- Stops a platform gate in its closed position, so that it opens inward only and nobody can push it out.
- Gate edge and fixed post are both 32 mm square tubes. Their axes are 40 mm apart and their inner faces are flush when the gate is shut. Datum: the gate tube's axis and the floor.
- Hinges on the gate's far side are at heights of 540 and 900 mm. The latch and its crossbar fill 525 to 625 mm.
- A spring shuts the gate many times a day.
- Outward push: 500 N, all of it on this part at worst.
- Hands and clothing pass close by.
- 1,000 a year.

Because the inner faces are flush, a flat plate on the gate's inner face that reaches across the gap will meet the post as the gate closes. No bend or bracket is needed.

The plate is 6 mm S235, 56 mm wide and 60 mm high, cut by laser and welded on. It covers 24 mm of the gate tube, bridges the 8 mm gap and overlaps the post by 24 mm.

It sits from 690 to 750 mm above the floor. That is clear of the latch, and its middle, at 720 mm, is midway between the hinges, so the closing blow twists the gate little.

With 500 N at the middle of the overlap, 20 mm from the edge of the gate tube, the bending stress is 500 x 20 / (60 x 6² / 6) = 28 MPa. The steel yields at 235 MPa, which leaves room for slamming.

When the gate is open, the plate's free end stands 32 mm out from the gate tube, where square corners and sharp edges would cut a hand or catch clothing. So the corners are rounded to a radius of 10 mm, and the edges of both faces to 1 mm. All four corners are alike, so the plate can be welded on either way round. The laser cuts the corners, and the edges are rounded before welding. At the edge of the gate tube, where the plate bends most, it keeps its full height of 60 mm.

CAD program (OpenSCAD, mm):

```openscad
/*
Gate stop.

x = 0 is the inner face of the gate tube, 16 mm from its axis, and +x points out of the platform.
y = 0 is the middle of the gate; the gate tube's axis is at y = -260. z = 0 is the floor.
*/

$fn = 96;

SKIRT = 6;
GATE_POST_Y = 300;
GATE_Y = 260;
CORNER_R = 10;  // hands and clothing pass the free end
EDGE_R = 1;

x0 = -SKIRT;
x1 = 0;
y0 = -GATE_POST_Y - 8;
y1 = 8 - GATE_Y;
z0 = 690;
z1 = 750;

// disc along +z with both rims rounded
module rounded_disc(r, h, edge_r) {
    rotate_extrude()
        hull() {
            square([r - edge_r, h]);
            for (z = [edge_r, h - edge_r])
                translate([r - edge_r, z])
                    circle(r = edge_r);
        }
}

hull()
    for (y = [y0 + CORNER_R, y1 - CORNER_R], z = [z0 + CORNER_R, z1 - CORNER_R])
        translate([x0, y, z])
            rotate([0, 90, 0])
                rounded_disc(CORNER_R, x1 - x0, EDGE_R);  // all round both flat faces
```
